Needed: the fixed cover round a robot joint's turning output, 100 a year. It also holds down a bearing spring and carries a position switch. Datum: the housing's top face and the axis; +x is 0°; sizes in mm.

- Housing: 50 across; at radius 22.25, M2 threads (42.9°, 128.6°, 231.4°, 317.1°) and 2 mm dowels, 4 high (8.6°, 180°).
- Gear barrel: 39 across, up to 6.8; not to be touched.
- Wave spring: 32.6 to 36.6 across, resting at 6.2; hold it 0.8 high, where it pushes 64 N.
- Output: 30 across up to 8.3, then 27.4 up to 11.5, where a wider link turns.
- Switch: case 4 × 3 × 1.5 at 90°, inner face at radius 16.7, underside at 8. Its wires drop at radius 21.7, and it must pass through on its finished lead.
- Up to 60 °C.

PETG is enough at 60 °C. The cap is printed on its outer face, with support only in the switch pocket.

It is 10.5 mm high, 1 mm below the link. Its 31.6 mm opening clears the output by 0.8 mm and still covers the spring. The recess is 39.3 mm across and 7 mm deep: it stops 0.2 mm above the barrel and holds the spring at 0.8 mm. Four countersunk screws share the 64 N, 16 N each.

The lip over the spring is 3.5 mm thick. The switch needs a pocket 2.5 mm deep, which leaves 1 mm of lip there; this is the weakest place. Behind the switch a well of 5 × 3 mm passes right through, so the case can go through end-on with its wires attached. The uneven hole pattern lets the cap fit only with this well over the wires.

The part in CadQuery (millimetres):

```python
"""Front cap."""

import math
import cadquery as cq

BODY_D = 50
BASE_H, PLATE_T, WAIST_H, GEARBOX_H, CAP_H = 15, 2, 18, 16, 10.5
SEAM = 0.15  # edge break where two shells meet
LEAD_IN = 0.3
CAP_OPENING, CAP_CIRCLE = 31.6, 44.5
CAP_STEP = 360 / 21  # the holes lie on this division, so that the cap fits one way only
CAP_SCREW_ANGLES = [180 + k * CAP_STEP for k in (3, 8, 13, 18)]
DOWEL_ANGLES = [180 + k * CAP_STEP for k in (0, 11)]
DOWEL_CLEAR = 2.2
POCKET_Y, POCKET_L = 16.5, 7.3
POCKET_STEPS = [(13.2, 1), (9.4, 2.5)]  # width, depth
WELL_Y, WELL_W, WELL_L = 21.7, 5, 3  # the index switch passes through it on its lead
BEARING_W = 4
COLLAR_T = 0.5
SPRING_FITTED = 0.8
FACE_1, FACE_2 = 3, 6
WASHER_T = 0.3
END_FLOAT = 0.2
HUB_T = 2
CARRIER_T = 1.7
CLOSING_T = 1.5
STAGE_GAP = 0.6
PILLAR_2_H = FACE_2 + 2 * WASHER_T + END_FLOAT
SUN_1_FACE = FACE_1 + 0.8
BARREL_BORE = 39.3
M2_PRINTED = 2.3
M2_SINK = 4.6
MOTOR_H = 15
Z_WAIST = BASE_H + PLATE_T
Z_CAP = Z_WAIST + WAIST_H + GEARBOX_H
Z_ROTOR = Z_WAIST + MOTOR_H
Z_SUN_1 = Z_ROTOR + HUB_T
Z_CARRIER = Z_SUN_1 + SUN_1_FACE + WASHER_T
Z_CLOSING_2 = Z_CARRIER + CARRIER_T + STAGE_GAP
Z_OUTPUT = Z_CLOSING_2 + CLOSING_T + PILLAR_2_H
Z_BEARING_2 = Z_OUTPUT + BEARING_W + COLLAR_T
Z_LIP = Z_BEARING_2 + BEARING_W + SPRING_FITTED


def polar(radius, angle):
    return (radius * math.cos(math.radians(angle)), radius * math.sin(math.radians(angle)))


CAP_SCREW_SPOTS = [polar(CAP_CIRCLE / 2, a) for a in CAP_SCREW_ANGLES]
DOWEL_SPOTS = [polar(CAP_CIRCLE / 2, a) for a in DOWEL_ANGLES]

TOP = cq.Plane(origin=(0, 0, CAP_H), xDir=(1, 0, 0), normal=(0, 0, 1))
UNDERSIDE = cq.Plane(origin=(0, 0, 0), xDir=(1, 0, 0), normal=(0, 0, -1))  # its y runs along -Y

cap = cq.Workplane("XY").circle(BODY_D / 2).circle(CAP_OPENING / 2).extrude(CAP_H)
# room for the ring gear's barrel; the lip over it bears on the wave spring
cap = cap.cut(cq.Workplane("XY").circle(BARREL_BORE / 2).extrude(Z_LIP - Z_CAP))
cap = cap.faces("<Z").edges(cq.selectors.RadiusNthSelector(-1)).chamfer(SEAM)
cap = cap.faces("<Z").edges(cq.selectors.RadiusNthSelector(0)).chamfer(LEAD_IN)
cap = (
    cap.copyWorkplane(cq.Workplane(TOP))
    .pushPoints(CAP_SCREW_SPOTS)
    .cskHole(M2_PRINTED, M2_SINK, 90)
)
cap = (
    cap.copyWorkplane(cq.Workplane(UNDERSIDE))
    .pushPoints([(x, -y) for x, y in DOWEL_SPOTS])
    .cskHole(DOWEL_CLEAR, DOWEL_CLEAR + 2 * LEAD_IN, 90)
)
# stepped pocket for the index switch
for width, depth in POCKET_STEPS:
    cap = cap.cut(
        cq.Workplane(TOP)
        .center(0, POCKET_Y + POCKET_L / 2)
        .rect(width, POCKET_L)
        .extrude(-depth)
    )
cap = cap.cut(cq.Workplane("XY").center(0, WELL_Y).rect(WELL_W, WELL_L).extrude(CAP_H))
cap = cap.cut(
    cq.Workplane("XY").box(WELL_W, WELL_Y, Z_LIP - Z_CAP, centered=(True, False, False))
)

result = cap
```
